Carried on a ring, this part opens a five-pin door lock. Distances are from the plug's front face. The keyway is 2.2 mm wide and runs from 2.35 mm below the plug's axis to its open side above, where the surface lies 6.32 mm from the axis. Ridges 1.3 mm wide and 0.5 mm high stand at 0 and 4.2 mm above the axis on the right as one faces the plug, and at 2.1 mm on the left. Pins rise from below at depths of 7.4, 11.2, 15, 18.8 and 22.6 mm. They are 4.2 mm long or one to four steps of 0.58 mm longer, with 45 degree tips and 0.8 mm flats. Without the key, the tips stand 1.65 mm above the axis. Each pin's lower end must come level with the plug's surface. A cross pin bars the way at 28.4 mm. Hands turn it with up to 1 N m. 300,000 a year, each to its set's own code.

The code varies from set to set, so the blank is common and only the cutting changes. It is stamped from 2 mm brass C260, its grooves and code are milled, and it is nickel plated.

The blade is 8.5 mm high and 28 mm long, and stops short of the cross pin with its lower shoulder on the plug; the upper one lies over the keyway's open side. Three grooves, 1.5 mm wide and 0.5 mm deep, clear the ridges. They lie at different heights, so the blade is never thinner than 1.5 mm.

Each cut's root lies at the pin's length less 6.32 mm from the axis: -2.12 mm for the shortest pin, 0.2 mm for the longest. Roots are 1 mm wide with 45 degree flanks. Neighbouring cuts have 2.8 mm between flats, and the largest difference is 2.32 mm, so any code can be cut.

The neck is 10.8 mm wide, so the blade is weakest where it enters the plug. Taken as 1.5 mm thick throughout, it sees 1,000/(0.3 x 8.5 x 1.5²) = 174 MPa at 1 N m. Half-hard C260 yields at about 360 MPa, or 360/√3 = 208 MPa in shear, and holds. Soft strip would twist, so the strip must be ordered half hard. The bow is 20 mm wide, with a slot for the ring.

The model, in OpenSCAD:

```openscad
/*
Key, placed as in the lock: Z runs along the plug's axis toward the bow, with the plug's front face at z = 60.4, and Y is up.
*/

$fn = 96;

PLAY = 0.1;
CAP_Z = 59.2;
FACE_H = 1.2;
PLUG_D = 12.64;
BODY_FRONT = 58;
PIN_PITCH = 3.8;
PIN_STEP = 0.58;
FIRST_PIN = 5;
CHAMBER_END = 1.2;
SHORTEST_PIN = 4.2;
PIN_TIP = 0.4;
CODE = [2, 5, 3, 1, 4];
KEY_T = 2;
BLADE_Y = [-2.25, 6.25];
BLADE_L = 28;
GROOVES = [[1, 4.2], [-1, 2.1], [1, 0]];  // side, height
GROOVE_W = 1.5;
GROOVE_DEPTH = 0.5;
KEY_NECK = [3.5, 5.4];  // length and half width
BOW = [[0, 9.6, 1.2], [14, 10, 1.5], [17.8, 0, 18]];  // corners of the bow
BOW_SLOT = [[2.6, 7.2, 1], [12.4, 7.4, 1], [15, 0, 14], [12.4, -7.4, 0.9],
            [9.4, -7, 0.9], [12.6, 0, 6], [8.6, 4.8, 5], [2.6, 4.8, 1]];
FACE_Z = CAP_Z + FACE_H;
PINS_Z = [for (k = [0 : len(CODE) - 1]) BODY_FRONT - FIRST_PIN - k * PIN_PITCH];
KEY_Y = (BLADE_Y[0] + BLADE_Y[1]) / 2;
BOW_Z = FACE_Z + KEY_NECK[0];
GROOVE_END = BOW_Z - 0.5;
EPS = 0.01;

function unit(v) = v / norm(v);

// Points of the arc that rounds the corner at point, between its neighbours
function corner_arc(before, point, after, radius) =
    let (
        back = unit(before - point),
        ahead = unit(after - point),
        half = acos(back * ahead) / 2,
        inward = unit(back + ahead),
        middle = point + inward * radius / sin(half),
        outward = atan2(-inward.y, -inward.x),
        sweep = -sign(cross(back, ahead)) * (90 - half),
        steps = $fn / 4
    )
    [for (i = [0 : steps])
        let (a = outward + sweep * (2 * i / steps - 1))
        middle + radius * [cos(a), sin(a)]];

// A closed line through corners [x, y], or [x, y, radius] where it is rounded, with the key's length along X.
module outline(corners, center = [0, 0]) {
    n = len(corners);
    points = [for (c = corners) [c.x, c.y]];
    translate(center)
        polygon([for (i = [0 : n - 1])
            each len(corners[i]) > 2
                ? corner_arc(points[(i + n - 1) % n], points[i], points[(i + 1) % n], corners[i][2])
                : [points[i]]]);
}

// Corners above the X axis, followed by their images below it.
function mirrored(corners) = concat(corners,
    [for (i = [len(corners) - 1 : -1 : 0])
        let (c = corners[i])
        if (c.y != 0) [c.x, -c.y, c[2]]]);

function pin_length(cut) = SHORTEST_PIN + (cut - 1) * PIN_STEP;

// Stands a flat shape up, its X along the key's length, with its thickness centred on x = 0
module plate(thickness) {
    rotate([0, -90, 0])
        linear_extrude(height = thickness, center = true)
            children();
}

// The cut that holds that pin's lower end level with the plug's surface
module key_cut(z, cut) {
    root = pin_length(cut) - PLUG_D / 2;
    flat = PIN_TIP + PLAY;
    flank = 3;
    polygon([[z - flat - flank, root - flank], [z - flat, root],
             [z + flat, root], [z + flat + flank, root - flank]]);
}

module bow() {
    difference() {
        outline(mirrored(BOW), [BOW_Z, KEY_Y]);
        outline(BOW_SLOT, [BOW_Z, KEY_Y]);
    }
}

module blade() {
    low = BLADE_Y[0];
    spine = BLADE_Y[1];
    tip = FACE_Z - BLADE_L;
    point = CHAMBER_END + 1.3;
    outline([
        [BOW_Z + EPS, KEY_Y - KEY_NECK[1]],
        [BOW_Z + EPS, KEY_Y + KEY_NECK[1]],
        [FACE_Z, KEY_Y + KEY_NECK[1], 0.5],
        [FACE_Z, spine],
        [tip + 1.5, spine, 1],
        [tip, point, 0.8],
        [tip + point - low, low],
        [FACE_Z, low],
        [FACE_Z, KEY_Y - KEY_NECK[1], 0.5]
    ]);
}

// The key without its grooves.
module key_blank(code = CODE) {
    plate(KEY_T)
        difference() {
            union() {
                bow();
                blade();
            }
            for (k = [0 : len(code) - 1])
                key_cut(PINS_Z[k], code[k]);
        }
}

module groove(side, y) {
    translate([side * KEY_T / 2, 0, 0])
        plate(2 * GROOVE_DEPTH)
            hull()
                for (z = [GROOVE_END - 2 * BLADE_L, GROOVE_END])
                    translate([z, y])
                        circle(d = GROOVE_W);
}

module key() {
    difference() {
        key_blank();
        for (g = GROOVES)
            groove(g[0], g[1]);
    }
}

key();
```
